Between the two belt stages of a robot's tool drive runs a short upright shaft. Datum: the underside of its lower bearing, z up. Two 6001 bearings (12 × 28 × 8) sit above the datum with 24 mm of spacer between them, so their stack ends at z = 40.

Two pulleys hang below, both with a 10 mm bore and a 3 mm keyway. The larger, 12 mm wide, has its top at z = −6.5. The smaller, 23 mm long, follows directly under it. At peak the small one is pulled with 216 N at z = −30, and the large one with 80 N the opposite way at z = −12.5; 2.1 N m passes between them. The speed is about 850 rpm and the drive reverses constantly, so nothing may work loose. End washers and screws are available in any size. We build 600 a year.

Constant reversing means that pulleys and bearings must both be clamped along the shaft. A Ø16 collar, 6.5 mm long, separates them. An M6 screw at the top pulls the inner rings and their spacer down on it, and an M4 screw at the bottom pulls both pulleys up against it. The shaft ends 0.4 mm short at each end, so that the washers press on the stack and not on the shaft.

It is turned from C45, and its seats are ground in one holding so that pulleys and bearings run true. The bearing seat is 12 k5; the pulley end is Ø10. With the collar between them, both can be ground in one holding only between centres, so each thread has a 60° countersink to turn on, Ø8 on the M6 and Ø6 on the M4. In a sharp corner at the collar the wheel would leave a radius that can hold a ring or pulley off, so each seat ends there in a groove, 1 mm wide and 0.2 mm deep.

One keyway for a 3 × 20 key serves both pulleys, with 10 mm in each. It starts above the end of the M4 core hole, so the two don't meet.

Where the Ø10 end joins the collar, the moment is 216 × 23.5 − 80 × 6 = 4.6 N m. On the Ø9.6 that the groove leaves, that gives 53 MPa, modest for C45 even with the keyway near.

The part in CadQuery (millimetres):

```python
"""Idler shaft; z = 0 at its lower end, 41.1 mm below the lower bearing's underside."""

import math
import cadquery as cq

FIT, LEAD_IN = 0.02, 0.5  # play of the pulley end in its bores, on the diameter; chamfer at the shaft's ends
PITCH = {2.5: 0.45, 3: 0.5, 4: 0.7, 5: 0.8, 6: 1, 8: 1.25}
TAP_DRILL = {2.5: 2.05, 3: 2.5, 4: 3.3, 5: 4.2, 6: 5, 8: 6.8}
DRILL_POINT = 140
COVER_Z = 225
COVER_WALL = 2.5
SKIRT_H = 55
FRAME_Z = 226
FRAME_H = COVER_Z + SKIRT_H - COVER_WALL - FRAME_Z
SPLINE_SEAT_Z = 6.5
NUT_FLANGE_T = 6
NUT_NOSE = 10
SPLINE_NUT = dict(hub=36, tail=31, length=50, pcd=30, thread=6, recess=6.5, face=21, sink=11)
SCREW_NUT = dict(hub=32, tail=32, length=40, pcd=25, thread=12, recess=2.5, face=12, sink=0)
NUT_PLATE_T = 8
NUT_PLATE_RECESS = 2
PULLEY_W = 12
PLATE_T = 5
BEARING_BORE = 12
BEARING_W = 8
BEARING_GAP = 24
IDLER_END_D, IDLER_COLLAR_D, IDLER_KEY, IDLER_TAP, PINION_TAP = 10, 16, (3, 20), 12, 9
IDLER_SHORT = 0.4
PINION_CENTRE_D, IDLER_CENTRE_D = 6, 8  # countersinks of the two threads, in which the shaft turns to be ground
RUNOUT_W, RUNOUT_DEPTH = 1, 0.2  # groove in each seat at the collar, where the grinding wheel runs out


def tan(degrees):
    return math.tan(math.radians(degrees))


RIM_Z = FRAME_Z + FRAME_H
DECK_Z = RIM_Z + PLATE_T
SPLINE_FACE_Z = FRAME_Z + SPLINE_SEAT_Z + NUT_FLANGE_T + NUT_NOSE
SCREW_FACE_Z = RIM_Z + NUT_PLATE_T - NUT_PLATE_RECESS - NUT_NOSE
LOW_BELT_Z = SPLINE_FACE_Z - SPLINE_NUT["recess"] + SPLINE_NUT["face"] / 2
HIGH_BELT_Z = SCREW_FACE_Z + SCREW_NUT["recess"] - PULLEY_W / 2
IDLER_PULLEY_Z = HIGH_BELT_Z - PULLEY_W / 2
IDLER_PINION_HALF = IDLER_PULLEY_Z - LOW_BELT_Z
IDLER_Z = LOW_BELT_Z - IDLER_PINION_HALF + IDLER_SHORT
HOUSING_BORE_L = 2 * BEARING_W + BEARING_GAP
IDLER_TOP = DECK_Z + HOUSING_BORE_L
IDLER_L = IDLER_TOP - IDLER_SHORT - IDLER_Z
IDLER_STEPS = (IDLER_PULLEY_Z + PULLEY_W - IDLER_Z, DECK_Z - IDLER_Z)


def turned(profile):
    """The solid of a half section, (radius, height), about Z."""
    return cq.Workplane("XZ").polyline(profile).close().revolve(360, (0, 0, 0), (0, 1, 0))


def point_length(d):
    return d / 2 / tan(DRILL_POINT / 2)


def drill_depth(d, depth):
    """How deep the core hole of a blind thread runs at its full diameter."""
    return depth + 2 * PITCH[d]


def tap_hole(d, depth, centre_d):
    """The room of a blind thread with a countersink of 60 degrees, over its core hole and the drill's point."""
    core, deep, sink = TAP_DRILL[d], drill_depth(d, depth), (centre_d - d) / 2 / tan(30)
    return turned([(0, 0), (centre_d / 2, 0), (d / 2, -sink), (d / 2, -depth), (core / 2, -depth), (core / 2, -deep), (0, -deep - point_length(core))])


IDLER_END_R, IDLER_SEAT_R = (IDLER_END_D - FIT) / 2, (BEARING_BORE + 0.01) / 2  # bearing seat 12 k5
IDLER_KEY_Z = IDLER_STEPS[0] - 2 - IDLER_KEY[1] / 2  # one key lies in both pulleys
IDLER_PROFILE = [(IDLER_END_R - LEAD_IN, 0), (IDLER_END_R, LEAD_IN), (IDLER_END_R, IDLER_STEPS[0] - RUNOUT_W),
                 (IDLER_END_R - RUNOUT_DEPTH, IDLER_STEPS[0] - RUNOUT_W), (IDLER_END_R - RUNOUT_DEPTH, IDLER_STEPS[0]),
                 (IDLER_COLLAR_D / 2, IDLER_STEPS[0]), (IDLER_COLLAR_D / 2, IDLER_STEPS[1]),
                 (IDLER_SEAT_R - RUNOUT_DEPTH, IDLER_STEPS[1]), (IDLER_SEAT_R - RUNOUT_DEPTH, IDLER_STEPS[1] + RUNOUT_W),
                 (IDLER_SEAT_R, IDLER_STEPS[1] + RUNOUT_W), (IDLER_SEAT_R, IDLER_L - LEAD_IN), (IDLER_SEAT_R - LEAD_IN, IDLER_L)]


def key_depth(width):
    """How deep a DIN 6885 key lies in its shaft."""
    return 0.6 * width


def keyway(shaft_d, key, z):
    """The room of a key on the +x side of a shaft, its middle at z."""
    floor = cq.Plane(origin=(shaft_d / 2 - key_depth(key[0]), 0, z), xDir=(0, 0, 1), normal=(1, 0, 0))
    return cq.Workplane(floor).slot2D(key[1], key[0]).extrude(key[0])


shaft = (
    turned([(0, 0), *IDLER_PROFILE, (0, IDLER_L)])
    .cut(keyway(IDLER_END_D, IDLER_KEY, IDLER_KEY_Z))
    .cut(tap_hole(4, PINION_TAP, PINION_CENTRE_D).rotate((0, 0, 0), (1, 0, 0), 180))
    .cut(tap_hole(6, IDLER_TAP, IDLER_CENTRE_D).translate((0, 0, IDLER_L)))
)

result = shaft
```
